- Link between the shoulder and elbow joints of a table-top robot arm.
- Datum: the shoulder housing's port face, z = 0, with z toward the elbow. The elbow housing's port face is at z = 131.75 mm.
- Shoulder socket: bore 79.0, 8.5 deep, outside 88. It has ten countersunk holes for M3 × 8 screws at z = −4.25, the first at 18°, and a slot for a 3 mm index pin at 0°.
- Elbow socket: bore 64.0, 7 deep, outside 73. It has eight such holes at z = 135.25, the first at 22.5°, and a pin slot at 0°.
- Over their depth both sockets are 2 mm thinner outside. A rubber band lies there and must seal against this piece.
- Worst bending: 117 Nm, when the shoulder is forced against its brake.
- A wire bundle with a plug up to 20 mm wide passes through.
- Indoors, dust and splashes; the surface stays visible.
- 4,000 a year.

The ends are fixed, so the choice is what lies between them. Everything is round, so I turn it from 6061 hollow bar and anodise it; a casting would need a die and the same turned ends.

The middle is 66 mm outside and 60 inside. Its section modulus is 8,950 mm³, so 117 Nm gives 13 MPa. Strength is ample; the large diameter is there for stiffness.

The spigots are 0.07 mm under their sockets and end 0.3 short of full depth, so the collars seat first. Their walls are 5 mm, which gives the M3 screws more than 4 mm of thread while the tips stay out of the bore. Collars, 2 mm wide before their rounding, match the 88 and 73 mm housings and give the rubber bands a face to seal on. A long flare leads from 88 down to 66, and the bore follows it in a cone. Pin seats of 2.98 mm hold the index pins tight.

CAD program (build123d, mm):

```python
"""Upper arm tube."""

from functools import cache
from build123d import *

UPPER_ARM = 243.55
UPPER_OFFSET = 120
GAP = 1.2
BAND_STEP = 1.0
SOCKET_WALL = 3.5
INDEX_DEPTH = 5
SPIGOT_FIT = 0.07
LEAD_IN = 0.4
RACE_Z = 0.5
BULKHEAD = 5
PLATE_LUG = 3
BOARD = 1.6
BOARD_POST = 10
WAVE = 0.8
WASHER = 1.2
WASHER_W = 4.5
STAR = 1.5
FLAT = 0.45
CIRCLIP_PLAY = 0.1
PLATE_LIP = 1.2
TUBE_WALL = 0.75
CODE_T = 1
READER_GAP = 1.3
OUTPUT_RING_H = 4
DOWEL_SEAT = 2.98  # reamed under size, it grips an ISO 2338 m6 pin


class Size:
    """One size of joint. z runs from the housing's output face to the cap; the port points along +x."""

    def __init__(self, name, **sizes):
        self.name = name
        vars(self).update(sizes)
        self.seat_d = self.port_d - 2 * BAND_STEP
        self.socket_d = self.seat_d - 2 * SOCKET_WALL
        self.flange_z = -GAP - self.band
        self.race_top = RACE_Z + self.race_w
        self.floor = self.gear_top + BULKHEAD
        self.seal_z = self.gear_top + 1
        self.wave_z = self.seal_z + self.seal_w
        self.front_z = self.wave_z + WAVE
        self.front_top = self.front_z + self.bearing_w
        self.web_top = self.front_top - 0.3
        self.stack_z = self.web_top + 0.5 + self.winding
        self.barrel_top = self.stack_z + self.stack + self.winding + 2.5
        self.rear_z = self.barrel_top - 0.2
        self.rear_top = self.rear_z + self.bearing_w
        self.plate_top = self.rear_top + PLATE_LIP
        self.brake_z = self.plate_top + 0.5
        self.disc_z = self.brake_z + 2 * WASHER + STAR
        self.nut_z = self.disc_z + self.disc[2]
        self.board_z = self.plate_top + BOARD_POST
        self.board_top = self.board_z + BOARD
        self.shaft_top = self.board_z - READER_GAP
        self.code_z, self.code_bore = self.shaft_top - CODE_T, self.shaft_bore + 1.6
        self.cam_top = self.gear_top - 0.5
        self.cam_z = self.cam_top - self.cam_w
        self.cup_z = self.race_floor - RACE_Z
        self.boss_top = self.cup_z + self.cup_boss
        self.nose_seal_z = self.boss_top + 1
        self.shaft_z = self.nose_seal_z + 0.5
        self.groove_z = self.cam_z - self.circlip[1] - CIRCLIP_PLAY
        self.tube_z = self.flange_z + 2.5
        self.tube_top = self.board_top + READER_GAP + OUTPUT_RING_H
        self.boss_z = self.board_top + self.cap_post
        self.nose_d, self.rotor_bore = self.shaft_d - 1, self.shaft_d + 2
        self.plate_r = self.post_r + 3.2
        self.lug_top = self.barrel_top + PLATE_LUG
        self.board_post = self.board_z - self.lug_top
        self.flats, self.brake_flats, self.tube_bore = self.nose_d - 2 * FLAT, self.brake_d - 2 * FLAT, self.tube_d - 2 * TUBE_WALL
        self.washer_d = self.brake_d + 2 * WASHER_W


LARGE = Size("Large", port_d=88, rim_d=92.5, port_z=60, rim_z=88, slope=20, cap_top=113, band=8.5,
             post_r=37, cap_inset=(7, 14),
             radials=10, wall_r=40.5, barrel_r=33.5, board_r=41, cap_post=15, pin_r=23, tube_d=12, shaft_bore=13, plug_way=20, bundle=3.2, brake_d=18, disc=(0.45, 1.05, 0.8, 100),
             gear=20, gear_d=80, gear_top=28.5, gear_screws=(12, 3, 30, 36.5, 15), cup_d=50, boss_d=32, cup_boss=5, cam_w=7.5, o_ring=65,
             race_d=60, race_w=12, roller=4, race_floor=3, pilot_d=16, flange_screws=(8, 4, 12, 12.5), journal=17, circlip=(18, 1.2),
             shaft_d=20, bearing="6804", bearing_d=32, bearing_w=7, seal_d=28, seal_w=4, hub_d=37.2,
             stator_d=60, rotor_d=35, stack=16, winding=4, motor="0.6 Nm, 0.8 peak, 3000 rpm 190 W", rated=40, peak=56, speed=180)
MEDIUM = Size("Medium", port_d=73, rim_d=79, port_z=48, rim_z=75, slope=17, cap_top=100, band=7,
              post_r=30, cap_inset=(6, 14),
              radials=8, wall_r=33.4, barrel_r=27, board_r=33.7, cap_post=18, pin_r=20.5, tube_d=12, shaft_bore=13, plug_way=20, bundle=3.2, brake_d=16, disc=(0.4, 0.95, 0.75, 67),
              gear=17, gear_d=66, gear_top=23.5, gear_screws=(9, 3, 25, 30, 0), cup_d=42, boss_d=29, cup_boss=5, cam_w=6, o_ring=52,
              race_d=50, race_w=10, roller=2.5, race_floor=2.5, pilot_d=15, flange_screws=(6, 4, 10, 11), journal=15, circlip=(15.2, 1),
              shaft_d=17, bearing="6803", bearing_d=26, bearing_w=5, seal_d=23, seal_w=3, hub_d=31.2,
              stator_d=48, rotor_d=28, stack=14, winding=3.5, motor="0.3 Nm, 0.4 peak, 3000 rpm 95 W", rated=20, peak=28, speed=180)
LARGE_PORT = UPPER_OFFSET - LARGE.port_z - GAP
MEDIUM_PORT = 53
UPPER_D, UPPER_BORE, UPPER_LENGTH = 66, 60, UPPER_ARM - LARGE_PORT - MEDIUM_PORT
COLLAR, SPIGOT_SHORT = 3, 0.3


def radials(j, z, r):
    """Places of the radial screws of a connection; their z points outward."""
    return [Rot(0, 0, 360 * (k + 0.5) / j.radials) * Pos(r, 0, z) * Rot(0, 90, 0) for k in range(j.radials)]


def index_pin(j, z):
    """The place on a spigot where its index pin stands; z points outward."""
    return Pos(j.socket_d / 2, 0, z) * Rot(0, 90, 0)


def half_section(points):
    """A section to revolve about z, from (radius, z) corners; a third number rounds the corner."""
    with BuildSketch(Plane.XZ) as sketch:
        with BuildLine():
            Polyline([p[:2] for p in points], close=True)
        make_face()
        for r, z, radius in (p for p in points if len(p) == 3):
            fillet(sketch.vertices().sort_by_distance((r, z))[0], radius)
    return sketch.sketch


def annulus(bore, d, z0, z1):
    return half_section([(bore / 2, z0), (d / 2, z0), (d / 2, z1), (bore / 2, z1)])


@cache
def drilled(d, depth):
    """A flat-bottomed or through hole, from z = 0 down."""
    with BuildPart() as hole:
        revolve(annulus(0, d, -depth, 0))
    return hole.part


def tube_end(j, d, flare, root):
    """One end of an arm tube, with the collar's face at z = 0: spigot, collar and flare."""
    r, tip = (j.socket_d - SPIGOT_FIT) / 2, SPIGOT_SHORT - j.band
    return [(r - LEAD_IN, tip), (r, tip + LEAD_IN), (r, 0), (j.port_d / 2, 0), (j.port_d / 2, COLLAR, 3), (d / 2, COLLAR + flare, root)]


def tube_outside(near, far, length):
    return near + [(r, length - z, *rest) for r, z, *rest in far[::-1]]


def upper_tube_profile():
    outside = tube_outside(tube_end(LARGE, UPPER_D, 15, 10), tube_end(MEDIUM, UPPER_D, 5, 6), UPPER_LENGTH)
    z0, z1, near, far = outside[0][1], outside[-1][1], LARGE.socket_d / 2 - 5, MEDIUM.socket_d / 2 - 5
    return outside, [(near, z0), (near, 8), (UPPER_BORE / 2, 16), (UPPER_BORE / 2, UPPER_LENGTH - 8), (far, UPPER_LENGTH - 3), (far, z1)]


def tube_pins(near, far, length):
    return [index_pin(near, -near.band / 2), index_pin(far, length + far.band / 2)]


profile = upper_tube_profile()
near = LARGE
far = MEDIUM
length = UPPER_LENGTH

outside, inside = profile
with BuildPart() as tube:
    revolve(half_section(outside + inside[::-1]))
    with Locations(radials(near, -near.band / 2, near.socket_d / 2) + radials(far, length + far.band / 2, far.socket_d / 2)):
        add(drilled(3, 6), mode=Mode.SUBTRACT)
    with Locations(tube_pins(near, far, length)):
        add(drilled(DOWEL_SEAT, INDEX_DEPTH + 1), mode=Mode.SUBTRACT)

result = tube.part
```
